This part carries the outer ankle hinge of a child's leg brace on the shank's plastic cuff, and must bring 18 N m from the foot into that cuff; 20 a year, in sweat and daily wiping. From the ankle axis and the cuff's outer face: the 3 mm cuff has a 16.1 mm hole on the axis and takes M4 countersunk screws 38 and 49 mm above it, and from 38 mm up another bar passes 3.5 mm outside the cuff. The foot's 3 mm steel stirrup swings 20 deg down and 41 deg up, centred 6.5 mm out, with a head of 7.5 mm radius and side lobes reaching 18 mm, on an 8 mm pin with an 18 x 1.8 mm cap that should lie flush; an M4 countersunk screw through the pin keeps it in. Two M8 x 0.75 stop cartridges, 12 mm in front of and behind the axis and 6.5 mm out, come down from above onto the lobes, each taking up to 1,565 N.

Hinge, cartridge threads and cuff mounting have to keep their places under load, so I mill them in one piece of 7075-T6. It is strong enough for fine threads close to an edge. Bare, it would pit in sweat, so the piece is anodised.

The body is 13 mm thick, with a 3.2 mm slot for the stirrup that is open below and at both sides. The slot ends 9.5 mm above the axis, 2 mm clear of the stirrup's head. The 8 mm pin bore passes the outer cheek and goes 1.5 mm into the inner one, so the pin is held on both sides. The cap is sunk flush. The M4 thread for the pin's screw runs on through the rest of the inner cheek and the boss, 5.9 mm in all.

Both cartridge threads run down from the top face. Bevelled outer edges make the body less bulky and leave about 1.4 mm of wall over them; beside them it is about 2.5 mm above the slot, and about 0.9 mm at their mouths, where the top corners are rounded by 2 mm. That rounding is why the top is 38 mm wide: the flat of a 34 mm top would end 15.1 mm from the middle, while the threads reach 16 mm, so the rounding would cut into both over their last 0.2 mm and leave a feather edge at each mouth.

A 16 mm boss stands 2.5 mm in the cuff's hole. With the two screws, about 43.5 mm higher, it turns 18 N m into a couple of some 410 N. The tang that holds those screws is 3.3 mm thick with countersunk holes, so the bar passes over it.

The model, in CadQuery:

```python
"""Ankle housing."""

from math import acos, atan2, cos, degrees, hypot, radians, sin, tan
import cadquery as cq

PITCHES = {2.5: 0.45, 3: 0.5, 4: 0.7, 5: 0.8, 8: 0.75}  # the M8 is a fine thread
CLEAR = {2.5: 2.9, 3: 3.4, 4: 4.5, 5: 5.5}
SINK_D = 9.1
LEAD_IN = 0.4
POST_L = 2.5
HOUSING_R, HOUSING_TOP, HOUSING_TOP_W, HOUSING_T, HOUSING_BEVEL, FACET_X, FACET_ANGLE = 18, 20, 38, 13, 1, 11.5, 30  # the top's rounded corners clear the cartridge threads
TANG_W, TANG_T, TANG_TOP, TANG_SCREWS = 18, 3.3, 55, (38, 49)
HOUSING_BOSS_D = 16  # it stands in the cuff, and takes the ankle's moment with the tang's screws
CLEVIS_W, CLEVIS_TOP = 3.2, 9.5
CHANNEL_X = 12
ADJUSTER_D = 8
ADJUSTER_THREAD = 24
CHANNEL_END = -6
ANKLE_CAP_D, ANKLE_CAP_T = 18, 1.8  # the cap lies flush
ANKLE_PIN_D = 8
ANKLE_PIN_SEAT = 1.5


def polar(radius, angle, centre=(0, 0)):
    return (centre[0] + radius * cos(radians(angle)), centre[1] + radius * sin(radians(angle)))


def turned(*profile):
    """A body of revolution about Z from (diameter, z)."""
    return (
        cq.Workplane("XZ")
        .polyline([(d / 2, z) for d, z in profile])
        .close()
        .revolve(360, (0, 0, 0), (0, 1, 0))
    )


def tangent_point(radius, point, way):
    return polar(radius, degrees(atan2(point[1], point[0]) + way * acos(radius / hypot(*point))))


def housing_outline(thickness):
    corner = (HOUSING_TOP_W / 2, HOUSING_TOP)
    side = tangent_point(HOUSING_R, corner, -1)
    return (
        cq.Workplane("XY")
        .moveTo(-side[0], side[1])
        .threePointArc((0, -HOUSING_R), side)
        .lineTo(*corner)
        .lineTo(-corner[0], corner[1])
        .close()
        .extrude(thickness)
        .edges("|Z and >Y")
        .fillet(2)
    )


def housing_back():
    """The body with the tang that reaches up the cuff."""
    tang = (
        cq.Workplane("XY")
        .box(TANG_W, TANG_TOP, TANG_T, centered=(True, False, False))
        .edges("|Z")
        .fillet(4)
    )
    return (
        housing_outline(TANG_T)
        .union(tang)
        .edges("|Z")
        .edges(cq.selectors.BoxSelector(
            (-TANG_W / 2 - 0.1, HOUSING_TOP - 0.1, 0),
            (TANG_W / 2 + 0.1, HOUSING_TOP + 0.1, TANG_T),
        ))
        .fillet(3.5)
    )


CHANNEL_D = ADJUSTER_D - PITCHES[ADJUSTER_D]

floor = (HOUSING_T - CLEVIS_W) / 2

housing = housing_outline(HOUSING_T).faces(">Z").edges().chamfer(HOUSING_BEVEL)
for way in (1, -1):
    facet = (
        cq.Workplane("XZ")
        .polyline([
            (way * FACET_X, HOUSING_T),
            (way * 2 * FACET_X, HOUSING_T),
            (way * 2 * FACET_X, HOUSING_T - FACET_X * tan(radians(FACET_ANGLE))),
        ])
        .close()
        .extrude(2 * HOUSING_TOP, both=True)
    )
    housing = housing.cut(facet)

boss = turned((0, 0), (HOUSING_BOSS_D, 0), (HOUSING_BOSS_D, LEAD_IN - POST_L), (HOUSING_BOSS_D - 2 * LEAD_IN, -POST_L), (0, -POST_L))
housing = housing.union(housing_back()).union(boss)

clevis = (
    cq.Workplane("XY", origin=(0, CLEVIS_TOP - 2 * HOUSING_R, floor))
    .box(3 * HOUSING_R, 2 * HOUSING_R, CLEVIS_W, centered=(True, False, False))
)
pin_bore = turned(
    (0, -POST_L), (4, -POST_L), (4, floor - ANKLE_PIN_SEAT), (ANKLE_PIN_D, floor - ANKLE_PIN_SEAT), (ANKLE_PIN_D, HOUSING_T - ANKLE_CAP_T - 0.1),
    (ANKLE_CAP_D + 0.4, HOUSING_T - ANKLE_CAP_T - 0.1), (ANKLE_CAP_D + 0.4, HOUSING_T), (0, HOUSING_T),
)
housing = housing.cut(clevis).cut(pin_bore)

channel = turned(
    (0, CHANNEL_END), (CHANNEL_D, CHANNEL_END), (CHANNEL_D, HOUSING_TOP - ADJUSTER_THREAD), (ADJUSTER_D, HOUSING_TOP - ADJUSTER_THREAD),
    (ADJUSTER_D, TANG_TOP), (0, TANG_TOP),
).rotate((0, 0, 0), (1, 0, 0), -90)
for x in (-CHANNEL_X, CHANNEL_X):
    housing = housing.cut(channel.translate((x, 0, HOUSING_T / 2)))

housing = (
    housing.copyWorkplane(cq.Workplane("XY", origin=(0, 0, TANG_T)))
    .pushPoints([(0, y) for y in TANG_SCREWS])
    .cskHole(CLEAR[4], SINK_D, 90, depth=TANG_T + 1)
)

result = housing
```
